The last moving body of a robot's wrist swings ±120° between two cheeks, 84 mm apart and 62 mm in radius, and carries the tool's gearbox; 300 a year. From the swing axis and the mid-plane, it is driven on one side by a gearbox disc with a 63 mm spigot and eight M8 threads on a 40 mm circle, its face 38 mm out, and runs on the other side on a 40 x 62 x 12 mm bearing, 22 to 34 mm out, with a 5 mm lip seal outside it; the tool's gearbox sits 125 mm ahead (90 mm body, 27.5 deep, 115 mm flange, twelve M4 screws on 102 mm), and a shaft cartridge with a 40 mm spigot and four M4 on 50 mm sits at 66 mm. Two greased mitre gears, about 38 mm across, meet at the centre, and the drive's peak is 300 N m.

The body is a short barrel, 90 mm across and 80 wide, so it turns with 2 mm of room at each cheek. A neck grows from it and widens past 84 mm only once it is clear of the cheeks, then ends in a 115 mm flange for the tool's gearbox.

A356 keeps the end of the arm light. Sand casting round one core makes the gear room, and all fits are then bored from three sides.

The torque passes through a floor 7 mm thick. Eight M8 screws at 28 kN hold 8 x 28 x 0.02 x 0.15 = 0.67 kN m by friction, twice the peak. The 56 mm room behind that floor leaves space for a steel ring under their heads.

The room must hold grease, so the driven face has an O-ring groove and the bearing's bore continues outward for the seal. Two plugged ports change the grease.

The part in CadQuery (millimetres):

```python
"""Swing housing."""

import math
import cadquery as cq

DRILL_POINT = 140

G18 = 9.728  # pipe thread G1/8, ISO 228
PITCH = {4: 0.7}
TAP_DRILL = {4: 3.3, G18: 8.8}
CLEAR = {8: 9}  # ISO 273
LEAD_IN = 0.6
TIGHT = 0.01
BEND_RING = (53, 2)
SQUEEZE = 0.2
STOCK = 3  # on cast faces that are machined

SW5_OUT_PCD = 40
SW6_OD = 115
SW6_BODY = 90
SW6_DEPTH = 27.5
SW6_PCD = 102
BEND_RING_T = 3.04
SWING_BEARING_AT = 22
CARTRIDGE_PCD = 50
CARTRIDGE_FLOOR = 66
SWING_HALF, SWING_R, A6_FACE, SWING_ROOM = 40, 45, 125, 28
SWING_NECK = [(20, 0), (20, 37), (70, 38), (82, 40), (93, 50.5), (106, 50.5), (111, SW6_OD / 2), (A6_FACE, SW6_OD / 2), (A6_FACE, 0)]


def spun_x(points):
    """Revolves the outline (x, radius) about the x axis."""
    return cq.Workplane("XY").polyline(points).close().revolve(360, (0, 0, 0), (1, 0, 0))


def spun_y(points):
    """Revolves the outline (radius, y) about the y axis."""
    return cq.Workplane("XY").polyline(points).close().revolve(360, (0, 0, 0), (0, 1, 0))


def point_of(d, angle=DRILL_POINT):
    return d / 2 / math.tan(math.radians(angle / 2))


def stepped_drill(d, depth, pilot, pilot_depth, angle=DRILL_POINT):
    """A hole and its pilot, with the mouth at the origin, looking up."""
    return (
        cq.Workplane("XZ")
        .polyline([
            (0, 0.5),
            (d / 2, 0.5),
            (d / 2, -depth),
            (pilot / 2, -depth),
            (pilot / 2, -pilot_depth),
            (0, -pilot_depth - point_of(pilot, angle)),
        ])
        .close()
        .revolve(360, (0, 0, 0), (0, 1, 0))
    )


# barrel and neck
end_r = SWING_R - 2 * SWING_HALF / (SWING_HALF + STOCK)
barrel = spun_y([(0, -SWING_HALF), (end_r, -SWING_HALF), (SWING_R, 0), (end_r, SWING_HALF), (0, SWING_HALF)])
body = barrel.union(spun_x(SWING_NECK))

# gear room and bearing seat
room_floor = -SWING_ROOM - BEND_RING_T
bearing_r = 31 - TIGHT
body = body.cut(spun_y([
    (0, room_floor),
    (SWING_ROOM, room_floor),
    (SWING_ROOM, SWING_BEARING_AT),
    (bearing_r, SWING_BEARING_AT),
    (bearing_r, SWING_HALF - LEAD_IN),
    (bearing_r + LEAD_IN, SWING_HALF),
    (0, SWING_HALF),
]))

# seat under the floor, with a groove for an O-ring
seat_r, seat_y = 63 / 2, 2 - SWING_HALF
bore, cord = BEND_RING
groove_r = bore / 2 + 1.35 * cord
groove_y = seat_y + (1 - SQUEEZE) * cord
body = body.cut(spun_y([
    (0, -SWING_HALF),
    (seat_r + LEAD_IN, -SWING_HALF),
    (seat_r, -SWING_HALF + LEAD_IN),
    (seat_r, seat_y),
    (groove_r, seat_y),
    (groove_r, groove_y),
    (bore / 2, groove_y),
    (bore / 2, seat_y),
    (0, seat_y),
]))
body = body.cut(
    cq.Workplane("XZ", origin=(0, seat_y, 0))
    .polarArray(SW5_OUT_PCD / 2, 22.5, 360, 8)
    .circle(CLEAR[8] / 2)
    .extrude(-11)
)

# stepped bore through the neck
body_floor = A6_FACE - SW6_DEPTH - 0.5
body = body.cut(spun_x([
    (CARTRIDGE_FLOOR - 47, 0),
    (CARTRIDGE_FLOOR - 47, 20),
    (CARTRIDGE_FLOOR - LEAD_IN, 20),
    (CARTRIDGE_FLOOR, 20 + LEAD_IN),
    (CARTRIDGE_FLOOR, 30),
    (body_floor - LEAD_IN, 30),
    (body_floor, 30 + LEAD_IN),
    (body_floor, SW6_BODY / 2),
    (A6_FACE - LEAD_IN, SW6_BODY / 2),
    (A6_FACE, SW6_BODY / 2 + LEAD_IN),
    (A6_FACE, 0),
]))

# M4 taps in the flange and in the cartridge floor
tap = stepped_drill(4, 12, TAP_DRILL[4], 12 + 2 * PITCH[4]).val()
for x, pcd, count in [(A6_FACE, SW6_PCD, 12), (CARTRIDGE_FLOOR, CARTRIDGE_PCD, 4)]:
    body = body.cut(
        cq.Workplane("YZ", origin=(x, 0, 0))
        .polarArray(pcd / 2, 180 / count, 360, count)
        .eachpoint(lambda loc: tap.moved(loc), True)
    )

# the mitre gears run in fluid grease: in and out
port = stepped_drill(G18, 11, TAP_DRILL[G18], 19).translate((0, -6, SWING_R))
body = body.cut(port).cut(port.mirror("XY"))

# Mastering: each axis has a reamed hole on either side of its joint, and a two-pin gauge enters both at the reference angle.
gauge_hole = stepped_drill(6, 8, 6 - 0.2, 8 + 0.5, 118)
body = body.cut(gauge_hole.translate((0, 18, SWING_R - 0.5)))
body = body.cut(gauge_hole.translate((A6_FACE - 6, 0, SW6_OD / 2)))

result = body
```
